Under the seat of a salon chair there are bolts, staples and a cut cloth edge that clients and stylists shouldn't see or touch. Design the cover for them. Depths are below the seat's flat underside, and positions are from the column's axis.

The seat reaches 284 mm forward, 239 mm back and 286 mm to each side, with a rounded outline. The staples lie 41 mm in from the edge. Six 3.5 mm tapping screws go up into the seat at (-173, ±137), (20, ±244) and (240, ±253), x forward.

Bolt heads hang 19 mm down as far as 154 mm from the axis, and 28 mm down within 37 mm. A hub 44 mm across comes down the middle to 47 mm. With the chair at its lowest, the column's top, 86 mm across, is at 61 mm.

It carries nothing but its own weight and stray knocks. Hair and damp cloths are the environment. Plan for 1,500 a year at low tooling cost.

A cover this wide that carries no load, at 1,500 a year, suits vacuum forming: one simple tool and one skin of ABS, which wipes clean. The skin is 2 mm thick.

The shape is a shallow dish that follows the seat's outline. A flat rim starts 12 mm in from the seat's edge, so it is hardly seen from above, and takes the six screws through 4 mm holes. The dish begins 32 mm in, which puts the staples inside it. Its sides slope gently all the way, so it comes off the tool easily and has no corner to thin out.

It is 43 mm deep inside. That clears the lowest bolt heads by about 14 mm near the middle, and the outside stays 16 mm above the column's top when the chair is down. A 50 mm hole lets the 44 mm hub through with 3 mm all round.

The part in CadQuery (millimetres):

```python
"""Pan. Its origin is on the column's axis, at the underside of the seat's board: 1 above the seat's flat underside, which is the cloth under the board. x points forward, z up. PAN's levels and BOARD_Z are heights above the floor, with the chair at its lowest."""

import math
import cadquery as cq

SEAT_PLAN = [(-239, 0), (-226, -83), (-176, -171), (-88, -233), (10, -264), (115, -280), (205, -286), (250, -283), (268, -260), (280, -140), (284, 0)]  # right half
PAN = [(404, 32), (394, 50), (381, 85), (369, 140), (362.5, 195), (361, 230)]
PAN_T, PAN_RIM, PAN_HOLE = 2, 12, 50
BOARD_Z = 405
PAN_SCREWS = [(x, s * y) for x, y in ((-173, 137), (20, 244), (240, 253)) for s in (-1, 1)]


def both_sides(half):
    return [*half, *((x, -y) for x, y in reversed(half) if y)]


def seat_outline(z, inset):
    """The seat's plan at height z above the floor, drawn in by inset and placed from the board's underside."""
    (rear, _), (front, _), half = SEAT_PLAN[0], SEAT_PLAN[-1], max(-y for _, y in SEAT_PLAN)
    plan = both_sides(SEAT_PLAN)
    plan.append(plan[0])
    run = [sum(map(math.dist, plan[:k], plan[1:k + 1])) for k in range(len(plan))]
    points = [cq.Vector(x - inset * (2 * x - front - rear) / (front - rear), y * (1 - inset / half), z - BOARD_Z) for x, y in plan]
    return cq.Wire.assembleEdges([cq.Edge.makeSpline(points[:-1], periodic=True, parameters=run)])


def cushion(levels):
    """A body through the seat's outlines at these levels."""
    profile = cq.Edge.makeSpline([cq.Vector(inset, z) for z, inset in levels])
    count = 6 + round(profile.Length() / 12)
    outlines = []
    for k in range(count + 1):
        point = profile.positionAt(k / count)
        outlines.append(seat_outline(point.y, point.x))
    return cq.Workplane(obj=cq.Solid.makeLoft(outlines))


rim = cq.Solid.extrudeLinear(seat_outline(PAN[0][0], PAN_RIM), [], cq.Vector(0, 0, -PAN_T))

pan = (
    cushion(PAN).translate((0, 0, -PAN_T))
    .union(cq.Workplane(obj=rim))
    .cut(cushion(PAN))
    .cut(cq.Workplane("XY").circle(PAN_HOLE / 2).extrude(-100))
    .cut(cq.Workplane("XY").pushPoints(PAN_SCREWS).circle(2).extrude(-10))
)

result = pan
```
